When a server's full-height PCIe place holds no card, this part closes it, yet lets warm air out.

- It takes the place of a card's bracket: 18.42 mm wide, 120 mm long from the ledge it hangs on, the tip narrowed to 10.2 mm over the last 3.2 mm.
- The bracket's rear face lies against the cage. The cage's window is 89.5 x 12.4 mm, centred on the width, and starts 9.9 mm from the ledge.
- The ledge runs rearward and has an M3 thread 7.1 mm behind that face, on the centre line.
- No opening wider than 5 mm, to keep radio noise in.
- It must conduct to the cage, and carries no load but handling.
- One in each of 10,000 servers a year.

The standard outline leaves the thickness, the vents and the fixing to settle. I stamp it from 0.8 mm galvanised steel, which conducts to the cage by touch, with one bend for an 11.4 mm tab.

Air leaves through 32 square holes of 4.5 mm, in two rows at 5.5 mm pitch. The 1 mm webs keep each opening under the limit. The rows run from 11.15 to 98.15 mm below the ledge and cover 10 mm of the width, so every hole lies inside the cage's window. About 640 mm² is open, or 58 % of the window.

The tab has a closed 3.4 mm hole on its centre line. The screw must therefore come out fully before the blank does; an open notch would only need it loosened. A long thin strip with this many pierced edges needs a brush deburr after the die.

The model, in FreeCAD:

```python
"""Long blank."""

import math

import FreeCAD as App
import Part
from FreeCAD import Vector

THIN, BEND = 0.8, 1.2  # sheet, and the inside radius of all bends
M3_HOLE = 3.4
CARD_W = 18.42
CARD_TAB = 11.4
CARD_SCREW = 7.1


def make_slot_blank(length, start, window):
    """A PCIe bracket without a card; its face is x = 0."""
    half = CARD_W / 2
    outer_mid = BEND - (BEND + THIN) * math.sqrt(0.5)
    inner_mid = BEND - BEND * math.sqrt(0.5)
    p1 = Vector(-THIN, length, -half)
    p2 = Vector(-THIN, BEND, -half)
    p3 = Vector(BEND, -THIN, -half)
    p4 = Vector(CARD_TAB, -THIN, -half)
    p5 = Vector(CARD_TAB, 0, -half)
    p6 = Vector(BEND, 0, -half)
    p7 = Vector(0, BEND, -half)
    p8 = Vector(0, length, -half)
    profile = [
        Part.LineSegment(p1, p2),
        Part.Arc(p2, Vector(outer_mid, outer_mid, -half), p3),
        Part.LineSegment(p3, p4),
        Part.LineSegment(p4, p5),
        Part.LineSegment(p5, p6),
        Part.Arc(p6, Vector(inner_mid, inner_mid, -half), p7),
        Part.LineSegment(p7, p8),
        Part.LineSegment(p8, p1),
    ]
    wire = Part.Wire([curve.toShape() for curve in profile])
    blank = Part.Face(wire).extrude(Vector(0, 0, CARD_W))

    for s in (-1, 1):  # its tip
        points = [(length - 7.3, s * half), (length - 3.2, s * 5.1), (length, s * 5.1), (length, s * half)]
        corner = Part.makePolygon([Vector(-THIN, y, z) for y, z in points + points[:1]])
        blank = blank.cut(Part.Face(corner).extrude(Vector(THIN, 0, 0)))

    # Two rows of square holes
    vent = Part.makeBox(THIN, 4.5, 4.5, Vector(-THIN, -4.5 / 2, -4.5 / 2))
    vent = vent.makeFillet(0.5, [e for e in vent.Edges if abs(e.tangentAt(e.FirstParameter).x) > 0.9])
    count = int(window // 5.5)
    first = start + window / 2 - (count - 1) * 5.5 / 2
    vents = [vent.translated(Vector(0, first + i * 5.5, z)) for i in range(count) for z in (-5.5 / 2, 5.5 / 2)]
    blank = blank.cut(vents)

    screw = Part.makeCylinder(M3_HOLE / 2, THIN, Vector(CARD_SCREW, -THIN, 0), Vector(0, 1, 0))
    return blank.cut(screw)


result = make_slot_blank(120, 9.9, 89.5)
Part.show(result)
```
